Centre of a rotor that spins water jets at 1,500 rpm; 150 a year. It takes water at 300 MPa from a hollow shaft and shares it among four arms.

Datum: rotor axis, at the level of the arms' axes; up is away from the hull.

- Shaft from above: M16x1.5 thread, its tip a 60° cone that seals in a seat 10 mm across at +12. Keep below +33. It is tightened to 80 N m from below.
- Arms at 90°, roots 27 mm from the axis, flanges 52 wide and 26 high. Each has two M8 screws that reach 11 mm in, at 19 mm to the right and 5.5 up, and 19 to the left and 5.5 down, seen from the arm toward the axis.
- Between hub and arm: a metal seal with an 11.75 mm collar, 2.5 mm deep each way, then a 60° cone of 9 mm.
- The hull may come to -48; keep 25 mm clear of it.

Pressure comes and goes with every stop. A leak must show, not build up in a thread.

At 300 MPa the danger is a crack from an inner edge, so the water ways come first. I mill the hub from 420 stainless and harden it to 38 HRC.

Under the shaft's seat is a 6 mm chamber with a ball end. Four 2.5 mm feeds run into the ball from the arms' seal seats, sloping 18°, and stop inside it, so no two bores cross. A short spot face gives each drill a square start. Reckoned as a round of only 32 mm, since the seal seats cut into the body, the chamber's wall sees 300 x (32² + 6²) / (32² - 6²) = 322 MPa; where the feeds break in I expect about 520, to be tested by pressure cycles.

The body is 54 mm square and 26 mm high, so each arm has a flat face. The screws' diagonal pattern lets neighbouring threads pass each other at the corners with 3 mm between them.

A 27 mm hexagon, 6 mm high, takes the socket from below and ends 29 mm off the hull. A 2 mm hole vents the shaft's thread, so a leak shows.

CAD program (CadQuery, mm):

```python
"""Jet hub. The swivel's shaft seals on a cone, and a weep hole vents its thread. A socket on the hexagon tightens it to 80 N m."""

from math import radians, sqrt, tan
import cadquery as cq

SIDES = (-1, 1)
PITCH = {3: 0.5, 4: 0.7, 5: 0.8, 6: 1, 8: 1.25, 10: 1.5, 12: 1.75}  # ISO metric coarse
FINE = 1.5  # pitch of the shaft's thread
JET_Z = 48
JET_HUB = 54
JET_BOSS_D = 32
JET_HUB_TOP = 80
ARM_H = 26
ARM_SCREW = (19, 5.5)


def drill(place, d, depth, points=((0, 0),)):
    """The tool for blind holes that start on the workplane and go against its normal."""
    return place.pushPoints(points).circle(d / 2).extrude(-depth, combine=False)


def tap(place, d, depth, pitch=None, points=((0, 0),)):
    """A blind thread over its tap drill."""
    pitch = pitch or PITCH[d]
    thread = drill(place, d, depth, points)
    return thread.union(drill(place, round(d - pitch + 0.01, 1), depth + 2 * pitch, points))


CHAMBER_D, CHAMBER_DEEP, HUB_FEED, FEED_AIM = 6, 5.8, 2.5, 19  # the ball's middle lies this deep under the seat; a feed meets its arm's axis at this radius
FEED_SPOT = (3, 6)  # diameter and depth of the spot face on which a feed's drill starts
SEAL_PILOT = (12, 2.6)
SEAL_CONE = 9
HUB_HEX = (27, 6)
SHAFT_THREAD, SEAT_D, SEAT_ANGLE, WEEP_D = 17, 10, 60, 2
SEAT_Z = JET_HUB_TOP - SHAFT_THREAD - 2 * FINE
ARM_ROOT = JET_HUB / 2
ARM_SCREWS = [(s * ARM_SCREW[0], s * ARM_SCREW[1]) for s in SIDES]  # set diagonally, so that those of two arms pass each other in the hub
CHAMBER = cq.Vector(0, 0, SEAT_Z - CHAMBER_DEEP - JET_Z)
FEED_WAY, FEED_L = (cq.Vector(FEED_AIM, 0, 0) - CHAMBER).normalized(), FEED_AIM + 4


def cone_length(d, tip=0):
    return (d - tip) / 2 / tan(radians(SEAT_ANGLE / 2))


def seal_seat():
    """The pilot and the 60 degree seat for one end of a double-cone seal."""
    floor = ARM_ROOT - SEAL_PILOT[1]
    return (
        cq.Workplane("XY")
        .polyline([
            (ARM_ROOT, 0),
            (ARM_ROOT, SEAL_PILOT[0] / 2),
            (floor, SEAL_PILOT[0] / 2),
            (floor, SEAL_CONE / 2),
            (floor - cone_length(SEAL_CONE), 0),
        ])
        .close()
        .revolve(360, (0, 0, 0), (1, 0, 0))
    )


top, seat = JET_HUB_TOP - JET_Z, SEAT_Z - JET_Z
hub = (
    cq.Workplane("XY")
    .box(JET_HUB, JET_HUB, ARM_H)
    .edges("|Z")
    .fillet(1)
    .union(cq.Workplane("XY").circle(JET_BOSS_D / 2).extrude(top))
    .union(
        cq.Workplane("XY", origin=(0, 0, -ARM_H / 2))
        .polygon(6, HUB_HEX[0], circumscribed=True)
        .extrude(-HUB_HEX[1])
        .rotate((0, 0, 0), (0, 0, 1), 30)
    )
)

hub = hub.cut(tap(cq.Workplane("XY", origin=(0, 0, top)), 16, SHAFT_THREAD, FINE))
hub = hub.cut(
    cq.Workplane("XZ")
    .polyline([(0, seat), (SEAT_D / 2, seat), (0, seat - cone_length(SEAT_D))])
    .close()
    .revolve(360, (0, 0, 0), (0, 1, 0))
)

r = CHAMBER_D / 2
chamber = (
    cq.Workplane(cq.Plane(origin=(0, 0, 0), xDir=(1, 1, 0), normal=(1, -1, 0)))
    .moveTo(0, CHAMBER.z - r)
    .threePointArc((r / sqrt(2), CHAMBER.z - r / sqrt(2)), (r, CHAMBER.z))
    .lineTo(r, top)
    .lineTo(0, top)
    .close()
    .revolve(360, (0, 0, 0), (0, 1, 0))
)
hub = hub.cut(chamber)
hub = hub.cut(cq.Workplane("YZ", origin=(0, 0, seat + FINE)).circle(WEEP_D / 2).extrude(JET_BOSS_D))

feed_start = cq.Workplane(cq.Plane(origin=CHAMBER + FEED_WAY * FEED_L, xDir=(0, 1, 0), normal=FEED_WAY))
arm_face = cq.Workplane("YZ", origin=(ARM_ROOT, 0, 0))
arm_tools = (
    drill(feed_start, *FEED_SPOT),
    drill(feed_start, HUB_FEED, FEED_L - 1.5),
    seal_seat(),
    tap(arm_face, 8, 13, points=ARM_SCREWS),
)
for k in range(4):
    for tool in arm_tools:
        hub = hub.cut(tool.rotate((0, 0, 0), (0, 0, 1), 90 * k))

result = hub
```
